- Selects the test force: rising 2 mm per click, seven clicks in all, it takes seven stacked discs off a shaft from the top.
- Datum: underside of the lowest disc, on the shaft's axis.
- Discs 28, 35, 42, 49, 56, 63 and 70 mm across, undersides at 0, 3.01, 6.17, 10.51, 16.84, 21.68 and 29.30 mm, top at 44.67. Lower edges have 1 mm, 45° chamfers; bores are 4.4 mm on a 3.95 mm shaft. The shaft's collar carries them; it is 14 mm across down to -7.6 mm, and 8 mm across from there to -24 mm.
- The stack sinks 1 mm at landing. Discs in use touch only the shaft and each other; parked ones must clear it.
- Fixed guides at x = ±41.1 mm have upright 4.1 mm slots for 4 mm pins at -2 and 31.5 mm. Arms lift the upper pins.
- A 2 mm lid with a 71.9 mm spigot closes the top.
- Room at rest: -19 to 49 mm, lid included. A 26 mm tube stands 55 mm in front of the axis.
- 990 g of discs, lifted by hand. 400 a year.

Seven ledges must each meet their disc at the right click, so they are all turned in one chucking, from aluminium. The cup's 184 cm³ weigh 0.5 kg; in steel it would be 1.45 kg for the hand to lift.

- **Ledges:** the heaviest disc is picked up after 1.5 mm of rise, and each next one 2 mm later. The lowest parked disc's neighbour in use then has 1.5 mm under it, and 0.5 mm is left after the 1 mm landing.
- **45° cones:** they fit the discs' chamfers and centre them, so a parked disc's bore stays off the shaft.
- **Bores:** 2 mm larger than each disc, 30 to 72 mm.
- **Outside:** 84 mm across. Flats at 41 mm run 0.1 mm from the guides. A third in front leaves 1 mm to the tube, which the full round would touch.
- **Height:** 63 mm, which with the lid ends 0.5 mm below the limit.

The pins are pressed into reamed holes in the side flats. Two M2.5 screws in the rim hold the lid.

CAD program (OpenSCAD, mm):

```openscad
// Cup. As it rises, its conical ledges take the weights off the shaft, the heaviest first.
// z = 0 is its underside, 16.5 mm below the brief's datum; the front is at -y.
// Heights named _Z and _TOP count from the bench, 488 mm below the datum.

$fn = 96;
eps = 0.01;

SIDES = [-1, 1];

function hundredths(x) = round(x * 100) / 100;
function total(v, n) = n == 0 ? 0 : v[n - 1] + total(v, n - 1);  // of the first n values

BRASS = 0.0085;  // g/mm3
WEIGHT_GRAMS = [15, 25, 50, 100, 100, 200, 500];  // on 10 gf of shaft: 25, 50, 100, 200, 300, 500 and 1000 gf
WEIGHT_D = [for (k = [0:6]) 28 + 7 * k];
WEIGHT_BORE = 4.4;
WEIGHT_CONE = 1;
COLLAR_TOP = 488;
WEIGHT_T = [for (k = [0:6]) let (g = WEIGHT_GRAMS[k], d = WEIGHT_D[k])
    hundredths((g / BRASS + PI * (d - 2 * WEIGHT_CONE / 3) * pow(WEIGHT_CONE, 2) / 2)
        / (PI / 4 * (pow(d, 2) - pow(WEIGHT_BORE, 2))))];
WEIGHT_Z = [for (k = [0:6]) COLLAR_TOP + total(WEIGHT_T, k)];
CUP_STEP = 2;      // the cup's rise for each force
LEDGE_CLEAR = 1.5; // a ledge's room under the top weight in use
WEIGHT_FREE = [for (k = [0:6]) LEDGE_CLEAR + CUP_STEP * (6 - k)];  // the cup's rise until it takes each weight
CUP_Z = 471.5;
CUP_TOP = 534.5;
CUP_D = 84;
CUP_FLAT = 41;
CUP_BORES = concat([23], [for (d = WEIGHT_D) d + 2]);
CUP_PIN = 4;
CUP_PINS_Z = [486, 519.5];
CUP_PIN_SEATS = [6, 4];
CUP_PIN_ROOM = 1.5;
LID_THREAD = 7;
LID_SCREWS = [for (a = [45, 225]) 39 * [cos(a), sin(a)]];
LID_SCREW_D = 2.5;
LID_SCREW_PITCH = 0.45;
GRIP = 0.02;  // a press fit's interference

module block(x0, x1, y0, y1, z0, z1) {
    translate([min(x0, x1), min(y0, y1), min(z0, z1)])
        cube([abs(x1 - x0), abs(y1 - y0), abs(z1 - z0)]);
}

// A hole's cutter, going up from the origin.
module drill(d, depth) {
    translate([0, 0, -eps])
        cylinder(d = d, h = depth + eps);
}

// Holes that a dowel or bush is pressed into.
module ream(d, depth) {
    drill(d - GRIP, depth);
}

// A blind thread, with its core hole two and a half pitches deeper.
module tap(d, pitch, depth) {
    drill(d, depth);
    drill(d - pitch, depth + 2.5 * pitch);
}

height = CUP_TOP - CUP_Z;
r = CUP_D / 2;
apexes = [for (k = [0:6]) WEIGHT_Z[k] - WEIGHT_FREE[k] - CUP_Z - WEIGHT_D[k] / 2 + WEIGHT_CONE];
ledges = [for (k = [0:6], i = [k, k + 1]) let (d = CUP_BORES[i])
    [d / 2, hundredths(apexes[k] + d / 2)]];

difference() {
    rotate_extrude($fn = 240)
        polygon(concat(
            [[r, height], [r, 0.5], [r - 0.5, 0], [CUP_BORES[0] / 2, 0]],
            ledges,
            [[CUP_BORES[7] / 2, height]]
        ));

    for (s = SIDES) {
        block(s * CUP_FLAT, s * CUP_D, -r - eps, r + eps, -eps, height + eps);
        for (i = [0, 1])
            translate([s * CUP_FLAT, 0, CUP_PINS_Z[i] - CUP_Z])
                rotate([0, -s * 90, 0])
                    ream(CUP_PIN, CUP_PIN_SEATS[i] + CUP_PIN_ROOM);
    }

    block(-r - eps, r + eps, -CUP_D, -CUP_FLAT, -eps, height + eps);  // it clears the camera tube

    for (p = LID_SCREWS)
        translate([p[0], p[1], height])
            rotate([180, 0, 0])
                tap(LID_SCREW_D, LID_SCREW_PITCH, LID_THREAD);
}
```
